- Carries a sprue picker's swinging frame on a hand-turned swivel; 400 a year.
- Datum: swivel axis, ring's top face z 0; x rearward.
- Ring: 165 across, centring collar 70 × 5, M10 threads at x ±25, y ±64; index plunger with 24 mm nut at y 70; grease hole at x −74.
- Swing axis along x at z 437: bearings 35 × 72 × 17 from x −72, 30 × 62 × 16 from x 46.
- Swing cylinder's M16 stud: face x 70, z 40; 982 N along z at x 104.5.
- Control box on y −53: M6 at x ±37, z 70 and 376.
- On y 53: valve island, M5 at x −14 and 28, z 214 and 322; dump valve, M4 at (−5, 126) and (45, 154); conduit bracket, M5 at x −42 and −10, z 377.
- Cable with plugs crosses at x −26, z 189: 25 mm hole on the box's side, M25 × 1.5 for a split gland on y 53; the plugs must pass both.
- Frame: 20 kg at x −400. Oil mist.

The frame's weight and the cylinder's push bend the column with 196 × 0.4 + 982 × 0.1045 = 181 N m. A hollow 126 × 100 mm section with 7 mm walls has a modulus of about 105 cm³, so the stress is only about 2 MPa. Stiffness and sound pouring set the wall.

A hollow post with a cross barrel suits sand casting in A356. It is cast on its side round one core, parted at y 0, with 1.2 degrees of draft. The core leaves through the foot and both ends of the barrel, and the cable crosses the room it makes. The gland's thread is only 23.4 mm wide inside, so that is the most a plug on the cable may measure.

The front bearing sits in a 72 mm seat between a shoulder and a circlip groove. The rear one is pressed into 61.98 mm. The rear seat is the smaller, so both seats are cut from the front in one set-up and stay in line.

Side pads are milled flat at y ±53 and give the threads about 10 mm of metal. A 33 mm notch in the flange clears the plunger's nut. Small ribs brace the flange, which is 15 mm thick.

CAD program (CadQuery, mm):

```python
"""Column. Its z 0 lies 138 mm below the brief's datum: the ring's top face is at z 138 here."""

import math
import cadquery as cq

X, Y, Z = cq.Vector(1, 0, 0), cq.Vector(0, 1, 0), cq.Vector(0, 0, 1)
DRAFT, STOCK = 1.2, 2  # of the sand castings

BOTH = (-1, 1)
SWING_Z = 575
FLANGE_D = 165
RING_Z = 123
RING_T = 15
FLANGE_T = 15
COLUMN_Z = RING_Z + RING_T
FLANGE_TOP = COLUMN_Z + FLANGE_T
WALL = 7
PILOT_D = 70
PILOT_H = 5
INDEX_R = 70
FLANGE_BOLTS = [(i * 25, j * 64) for i in BOTH for j in BOTH]
NIPPLE_X = -74
COLUMN_X, COLUMN_Y, COLUMN_R = 63, 50, 11
BARREL_D, BARREL_HALF, BARREL_EDGE = 122, 65, 10
NOSE_D, NOSE_X, TAIL_D, TAIL_X = 96, -78, 80, 68  # bearing bosses
FRONT_BEARING, REAR_BEARING = (35, 72, 17), (30, 62, 16)  # 6207 and 6206
FRONT_BEARING_X = -72
REAR_SEAT = REAR_BEARING[1] - 0.02  # a press fit: it has no circlip
RIBS_X, RIB_T, RIB_FOOT, RIB_H = (-44, 0, 44), 7, 17, 24
PAD_Y = COLUMN_Y + 3  # machined pads on both sides
BOX_PADS = [(-46, 46, 198, 218), (-46, 46, 504, 524)]
VALVE_PAD = (-48, 48, 222, 524)
PIVOT_Z, PIVOT_BOSS_X, PIVOT_DEPTH = 178, 70, 24
BOX_BOLTS = [(i * 37, z) for i in BOTH for z in (208, 514)]
LEAD_AT, GLAND_D = (-26, 327), 25  # the island's cable runs straight through the column, and its plug passes both holes
DUMP_AT = (20, 278)
DUMP_BOLT = (25, 14)
ISLAND_AT, ISLAND_BOLTS = (7, 406), (21, 54)
CONDUIT_FOOT = (-26, 536)
BRACKET_BOLT = (16, 21)
PAD_WALL = WALL + 4
PLUNGER_NOTCH, NOTCH_H, FLANGE_SKIM = 33, FLANGE_T + 4, 1.5
GROOVE_D, GROOVE_W = 75, 2.65  # of the front bearing's circlip

# Like holes: their mouths, the way in, diameter and depth
FLANGE_HOLES = ([(x, y, COLUMN_Z) for x, y in FLANGE_BOLTS], Z, 11, FLANGE_T + 2)
NIPPLE_THREAD = ([(NIPPLE_X, 0, COLUMN_Z)], Z, 6, FLANGE_T + 2)
PIVOT_THREAD = ([(PIVOT_BOSS_X, 0, PIVOT_Z)], -X, 16, PIVOT_DEPTH)
BOX_THREADS = ([(x, -PAD_Y, z) for x, z in BOX_BOLTS], Y, 6, PAD_WALL)
LEAD_HOLE = ([(LEAD_AT[0], -COLUMN_Y, LEAD_AT[1])], Y, GLAND_D, WALL + 1)
DUMP_THREADS = ([(DUMP_AT[0] + i * DUMP_BOLT[0], PAD_Y, DUMP_AT[1] + i * DUMP_BOLT[1]) for i in BOTH], -Y, 4, PAD_WALL)
ISLAND_THREADS = ([(ISLAND_AT[0] + i * ISLAND_BOLTS[0], PAD_Y, ISLAND_AT[1] + j * ISLAND_BOLTS[1]) for i in BOTH for j in BOTH], -Y, 5, PAD_WALL)
CONDUIT_THREADS = ([(CONDUIT_FOOT[0] + i * BRACKET_BOLT[0], PAD_Y, CONDUIT_FOOT[1] - BRACKET_BOLT[1]) for i in BOTH], -Y, 5, PAD_WALL)
GLAND_THREAD = ([(LEAD_AT[0], PAD_Y, LEAD_AT[1])], -Y, GLAND_D, PAD_WALL)

BARREL = cq.Plane(origin=(0, 0, SWING_Z), xDir=(0, 0, 1), normal=(0, 1, 0))  # its x is the radius, its y runs along the swing axis
PIVOT = cq.Plane(origin=(0, 0, PIVOT_Z), xDir=(0, 0, 1), normal=(0, 1, 0))


def post(at, along, d, length, before=0):
    """A cylinder from a point; it may start some way before it."""
    return cq.Workplane(cq.Plane(origin=at, normal=along)).workplane(offset=-before).circle(d / 2).extrude(length + before)


def block(xs, ys, zs):
    corner = (min(xs), min(ys), min(zs))
    return cq.Workplane("XY", origin=corner).box(*(abs(b - a) for a, b in (xs, ys, zs)), centered=False)


def outline(*corners):
    """A polygon through corners (x, y), or (x, y, radius)."""
    points = [c[:2] for c in corners]
    sketch = cq.Sketch().polygon([*points, points[0]])
    for x, y, *radius in corners:
        if radius:
            sketch = sketch.reset().vertices(cq.NearestToPointSelector((x, y, 0))).fillet(radius[0])
    return sketch.reset()


def turned(profile, plane="XZ"):
    """Revolves a profile of (diameter, z), or (diameter, z, corner radius), about the plane's y."""
    sketch = outline(*((p[0] / 2, *p[1:]) for p in profile))
    return cq.Workplane(plane).placeSketch(sketch).revolve(360, (0, 0, 0), (0, 1, 0))


def lofted(plane, *sections):
    """A ruled loft through sections (offset from the plane, sketch)."""
    placed = [sketch.moved(cq.Location((0, 0, offset))) for offset, sketch in sections]
    return cq.Workplane(plane).placeSketch(*placed).loft(ruled=True)


def waist(x0, x1, half, r):
    """Section of the column: a rounded rectangle that is widest at the parting, y = 0."""
    crown = half * math.tan(math.radians(DRAFT))
    return outline((x1 + crown, 0), (x1, half, r), (x0, half, r), (x0 - crown, 0), (x0, -half, r), (x1, -half, r))


# A round flange that is cast on edge; both faces fall away from the parting, y = 0
r = FLANGE_D / 2
lean, stock = r * math.tan(math.radians(DRAFT)), COLUMN_Z - STOCK
flange = turned([
    (0, FLANGE_TOP + lean + 0.1),
    (FLANGE_D, FLANGE_TOP + lean + 0.1, 3),
    (FLANGE_D, stock - 2 * lean),
    (0, stock - 2 * lean),
]).intersect(
    cq.Workplane("YZ")
    .polyline([
        (0, FLANGE_TOP + lean), (r + 1, FLANGE_TOP), (r + 1, stock),
        (0, stock - lean), (-r - 1, stock), (-r - 1, FLANGE_TOP),
    ])
    .close()
    .extrude(FLANGE_D, both=True)
)

# The outer shape as cast, parted at y = 0
casting = (
    flange
    .union(
        cq.Workplane("XY", origin=(0, 0, COLUMN_Z))
        .placeSketch(waist(-COLUMN_X, COLUMN_X, COLUMN_Y, COLUMN_R))
        .extrude(SWING_Z - COLUMN_Z - 20)
    )
    .union(lofted("XY", *[
        (FLANGE_TOP + z, waist(-COLUMN_X - g, COLUMN_X + g, COLUMN_Y + g, COLUMN_R + 2.5 * g))
        for z, g in ((-1, 4), (6, -0.3))
    ]))
    .union(turned([
        (0, NOSE_X - STOCK - 1),
        (NOSE_D - 4, NOSE_X - STOCK),
        (NOSE_D, -BARREL_HALF - 1, 3),
        (BARREL_D, -BARREL_HALF, BARREL_EDGE - 2),
        (BARREL_D, BARREL_HALF, BARREL_EDGE),
        (TAIL_D, BARREL_HALF + 1, 2),
        (TAIL_D - 4, TAIL_X + STOCK),
        (0, TAIL_X + STOCK + 1),
    ], BARREL))
    .union(turned([
        (0, COLUMN_X - 5),
        (40, COLUMN_X - 5),
        (36, PIVOT_BOSS_X + STOCK),
        (0, PIVOT_BOSS_X + STOCK + 0.5),
    ], PIVOT))
)
for j, pads in ((-1, BOX_PADS), (1, [VALVE_PAD])):
    for x0, x1, z0, z1 in pads:
        casting = casting.union(lofted("XZ", *[
            (-j * y, outline((x0 - g, z0 - g, 4 + g), (x1 + g, z0 - g, 4 + g), (x1 + g, z1 + g, 4 + g), (x0 - g, z1 + g, 4 + g)))
            for y, g in ((COLUMN_Y - 1, 2), (PAD_Y + STOCK, -1))
        ]))
    for x in RIBS_X[:: 1 if j < 0 else 2]:  # the far side has the index plunger in place of the middle rib
        casting = casting.union(lofted("XZ", *[
            (-j * y, outline((x - t / 2, FLANGE_TOP - 2), (x + t / 2, FLANGE_TOP - 2), (x + t / 2, FLANGE_TOP + h, t / 3), (x - t / 2, FLANGE_TOP + h, t / 3)))
            for y, t, h in ((COLUMN_Y - 1, RIB_T + 1, RIB_H), (COLUMN_Y + RIB_FOOT, RIB_T - 1, 3))
        ]))

# The cored room, with its ways out at the foot and at both ends of the barrel
prints = 8
low, bore = FLANGE_TOP + 2, REAR_BEARING[1] - 3 * STOCK
room = (
    cq.Workplane("XY", origin=(0, 0, low))
    .placeSketch(waist(WALL - COLUMN_X, COLUMN_X - WALL, COLUMN_Y - WALL, COLUMN_R - 5))
    .extrude(SWING_Z - low - 50)
    .faces("<Z").edges().fillet(3)
    .cut(block((PIVOT_BOSS_X - PIVOT_DEPTH + 1, COLUMN_X), (-16, 16), (low - 1, PIVOT_Z + 16)))
    .union(
        cq.Workplane("XY", origin=(0, 0, SWING_Z - 51))
        .placeSketch(waist(-48, 40, COLUMN_Y - WALL, COLUMN_R - 5))
        .extrude(31)
    )
    .union(turned([
        (0, NOSE_X - prints),
        (FRONT_BEARING[1] - 7, NOSE_X - prints),
        (FRONT_BEARING[1] - 7, -49),
        (BARREL_D - 2 * WALL, -49, 6),
        (BARREL_D - 2 * WALL, 41, 6),
        (bore, 41),
        (bore, TAIL_X + prints),
        (0, TAIL_X + prints),
    ], BARREL))
    .union(post((0, 0, COLUMN_Z - prints), Z, PILOT_D - 3 * STOCK, low - COLUMN_Z + prints + 1))
)

SEAT_HALF, SEAT_R, SEAT_FROM, NIPPLE_SEAT = 8.5, 5, PAD_Y + 1, NIPPLE_X + 6  # flats on the flange, skimmed from the side, under its screws and the nipple
SEAT_Z = FLANGE_TOP - FLANGE_SKIM
FRONT_GROOVE = FRONT_BEARING_X - GROOVE_W

shoulder = FRONT_BEARING_X + FRONT_BEARING[2]
column = (
    casting
    .cut(room)
    .cut(block((-100, 100), (-100, 100), (COLUMN_Z - 10, COLUMN_Z)))
    .cut(post((NOSE_X, 0, SWING_Z), -X, BARREL_D, 10))
    .cut(post((TAIL_X, 0, SWING_Z), X, BARREL_D, 10))
    .cut(post((PIVOT_BOSS_X, 0, PIVOT_Z), X, 42, 10))
    .cut(turned([
        (0, NOSE_X),
        (FRONT_BEARING[1] + 2, NOSE_X),
        (FRONT_BEARING[1], NOSE_X + 1),
        (FRONT_BEARING[1], shoulder),
        (REAR_SEAT, shoulder),
        (REAR_SEAT, TAIL_X - 1),
        (REAR_SEAT + 2, TAIL_X),
        (0, TAIL_X),
    ], BARREL))
    .cut(post((FRONT_GROOVE, 0, SWING_Z), X, GROOVE_D, GROOVE_W))
    .cut(post((0, 0, COLUMN_Z), Z, PILOT_D, PILOT_H + 1))
)
for j in BOTH:
    column = column.cut(block((-60, 60), (j * PAD_Y, j * (PAD_Y + 5)), (BOX_PADS[0][2] - 5, VALVE_PAD[3] + 3)))
for x, y in FLANGE_BOLTS:
    side = math.copysign(1, y)
    column = column.cut(
        cq.Workplane("XZ", origin=(x, side * SEAT_FROM, SEAT_Z + SEAT_R))
        .slot2D(2 * (SEAT_HALF + SEAT_R), 2 * SEAT_R)
        .extrude(-side * 40)
    )
column = column.cut(
    cq.Workplane("YZ", origin=(NIPPLE_SEAT, 0, SEAT_Z + SEAT_R))
    .slot2D(8 + 2 * SEAT_R, 2 * SEAT_R)
    .extrude(-20)
)
column = column.cut(
    cq.Workplane("XY", origin=(0, INDEX_R + 7.5, COLUMN_Z))
    .slot2D(15 + PLUNGER_NOTCH, PLUNGER_NOTCH, 90)
    .extrude(NOTCH_H)
)
for spots, along, d, depth in (FLANGE_HOLES, NIPPLE_THREAD, PIVOT_THREAD, BOX_THREADS, LEAD_HOLE, DUMP_THREADS, ISLAND_THREADS, CONDUIT_THREADS, GLAND_THREAD):
    for spot in spots:
        column = column.cut(post(spot, along, d, depth, before=0.5))

result = column
```
